Ten-minute exposures in a gel imager need a dark chamber. The door carries a ring of soft foam; this part is the raised edge round the chamber's mouth that sinks into it.

- The mouth is 312 mm wide and 220 mm high, in a flat frame of 1.5 mm DC01 steel. The sample table goes in through it with 0.8 mm to spare each side, so nothing may narrow it.
- With the door shut, its liner stands 9 mm in front of the frame. The foam on the liner is 6 mm thick and 8 mm wide. Its centre line is a rectangle of 316 x 224 mm about the mouth's centre.
- Sink a third of the way into the foam, which pushes back with 3.5 kPa. A 35 N magnet catch must hold the door against it.
- No light may pass between this part and the frame.
- Hinges and catch begin 169 mm to each side of the centre.
- Make 600 a year.

The lip has to bridge most of a 9 mm gap and press into foam with little force. A steel strip on edge does both. It is 1.5 mm thick and 5 mm high, so it sinks 5 + 6 - 9 = 2 mm, a third of the foam.

A thin edge keeps the force low: about 1,070 mm of length x 1.5 mm x 0.0035 N/mm² = 5.6 N, against the catch's 35 N.

The strip is bent into one ring, 317.5 x 225.5 mm outside. Its inner faces lie 1.25 mm outside the mouth's edge, so the table still passes. The corners have an inner radius of 3.75 mm, 2.5 times the thickness, and stay over the foam.

The ends meet in the middle of a long side with a 0.2 mm gap. DC01 welds readily to the frame, and a weld all round the foot, laid from outside to keep clear of the table, closes the joint underneath. It doesn't close the gap between the ends, which would let light in over the 3 mm between frame and foam. So the ends are welded together too, over their full 5 mm height, and dressed flush. The ring is finished black.

The part in OpenSCAD (millimetres):

```openscad
// Seal lip. A strip on edge round the chamber's mouth.
// The origin is the mouth's centre, on the frame's front face; x runs along the mouth's height, y along its width and z toward the door.

$fn = 96;

T = 1.5;
MOUTH_Y = 156;
MOUTH_Z = [30, 250];
LIP = [MOUTH_Z[1] - MOUTH_Z[0] + 4, 2 * MOUTH_Y + 4];
LIP_HIGH = 5;
LIP_BEND = 4.5;
LIP_JOINT = 0.2;

module rounded_rectangle(size, r) {
    offset(r = r)
        square([size[0] - 2 * r, size[1] - 2 * r], center = true);
}

linear_extrude(height = LIP_HIGH)
    difference() {
        rounded_rectangle([LIP[0] + T, LIP[1] + T], LIP_BEND + T / 2);
        rounded_rectangle([LIP[0] - T, LIP[1] - T], LIP_BEND - T / 2);
        translate([-LIP[0], -LIP_JOINT / 2])
            square([LIP[0], LIP_JOINT]);
    }
```
